- The inner, load-carrying side of a cargo door on a hospital robot. It faces UV-C lamps and is wiped with disinfectant; hands meet its edges.
- Datum: the frame's face, the middle of the opening's width, and the top of the lower hinge block. Left and right are as seen from inside the robot.
- Seal on that face: 278 x 419 mm outside with corners of 24 mm radius, starting 16 mm above the lower hinge block, 6 mm high, to be squeezed to 4.5 mm. It pushes back with 14 N in all.
- Hinge line: 150 mm left of the middle, 16 mm out from the face. Two hinge blocks, 468.5 mm apart, hold 6 mm pins; flanged bushes of 8 mm outside diameter and 1 mm flange run on them.
- The door opens 110°. There it meets 6 mm stop pins 25 mm along from the hinge line, and sprung 6.5 mm balls 20 mm along click in.
- Outside: a bow handle with 96 mm centres, its middle 115 mm right of the opening's middle and 249 mm above the lower hinge block, and a plastic cover 17 mm high.
- One per robot, 200 a year.

UV-C and disinfectant point to stainless 304. At 1.52 mm it can be one laser-cut blank with the hinges bent up from it.

The flat is 300 x 466 mm and covers the seal all round. Flanges 19 mm deep at top and bottom stiffen it, frame the plastic cover and end in round ears on the hinge line. With two 1 mm bush flanges the door is 468 mm high, which leaves 0.5 mm of play between the blocks. The 8 mm bush holes are reamed after bending, so that they line up.

The flanges also do the stopping. Their outer edges meet the stop pins, and a 4 mm hole in each catches a ball. No extra pieces are needed.

The free corners are rounded to 8 mm, and cut edges are chamfered 0.3 mm on both faces for the hands. Two 4.5 mm holes outside the seal hold the sheet for chamfering, and later vent the hollow door.

The part in CadQuery (millimetres):

```python
"""Door lining, placed as in the robot: x runs right from the middle of the opening, y outward with the frame's face at 197, and z up with the lower hinge block's top at 551."""

import cadquery as cq

LINING = 1.52
BEND_RADIUS = 1.6
CLEARANCE = {4: 4.5}
DOOR_HALF = 150
DOOR_ZS = (552, 1018)
DOOR_Y = 201.5
PIVOT = (-DOOR_HALF, 213)
EAR_R = 7.5
PIN_D = 6
LINING_RIM, LINING_CORNER, EDGE_BREAK = PIVOT[1] + EAR_R, 8, 0.3
TOOLING_X, TOOLING_SPAN = -135, 438  # two holes outside the seal hold the lining on the mill, and vent the hollow door
DETENT_REACH = 20
DETENT_SEAT = 4
HANDLE_X = 115
HANDLE_Z = 800
HANDLE_SPAN = 96

HEIGHT = DOOR_ZS[1] - DOOR_ZS[0]
DEPTH = LINING_RIM - DOOR_Y


def bent_door_lining():
    inside = (
        cq.Workplane("XY", origin=(0, DOOR_Y + LINING, DOOR_ZS[0] + LINING))
        .box(2 * DOOR_HALF, DEPTH - LINING, HEIGHT - 2 * LINING, centered=(True, False, False))
        .edges("|X and <Y")
        .fillet(BEND_RADIUS)
    )
    lining = (
        cq.Workplane("XY", origin=(0, DOOR_Y, DOOR_ZS[0]))
        .box(2 * DOOR_HALF, DEPTH, HEIGHT, centered=(True, False, False))
        .edges("|X and <Y")
        .fillet(BEND_RADIUS + LINING)
        .cut(inside)
        .edges("|Z and >X and >Y")
        .fillet(LINING_CORNER)
    )
    for z in (DOOR_ZS[0], DOOR_ZS[1] - LINING):
        lining = lining.union(cq.Workplane("XY", origin=(*PIVOT, z)).circle(EAR_R).extrude(LINING))
    return lining


# break the outline's edges, but not the bend lines or the corners across the sheet
part = (
    bent_door_lining()
    .edges()
    .filter(lambda edge: round(edge.Length(), 2) not in (LINING, 2 * DOOR_HALF))
    .chamfer(EDGE_BREAK)
)

# handle and tooling holes through the web
for x, z, span in (
    (HANDLE_X, HANDLE_Z, HANDLE_SPAN),
    (TOOLING_X, sum(DOOR_ZS) / 2, TOOLING_SPAN),
):
    part = part.cut(
        cq.Workplane("XZ", origin=(0, DOOR_Y, 0))
        .center(x, z)
        .rarray(1, span, 1, 2)
        .circle(CLEARANCE[4] / 2)
        .extrude(-LINING)
    )

# pivot holes and detent seats through both flanges
for reach, d in ((0, PIN_D + 2), (DETENT_REACH, DETENT_SEAT)):
    part = part.cut(
        cq.Workplane("XY", origin=(PIVOT[0] + reach, PIVOT[1], DOOR_ZS[0]))
        .circle(d / 2)
        .extrude(HEIGHT)
    )

result = part
```
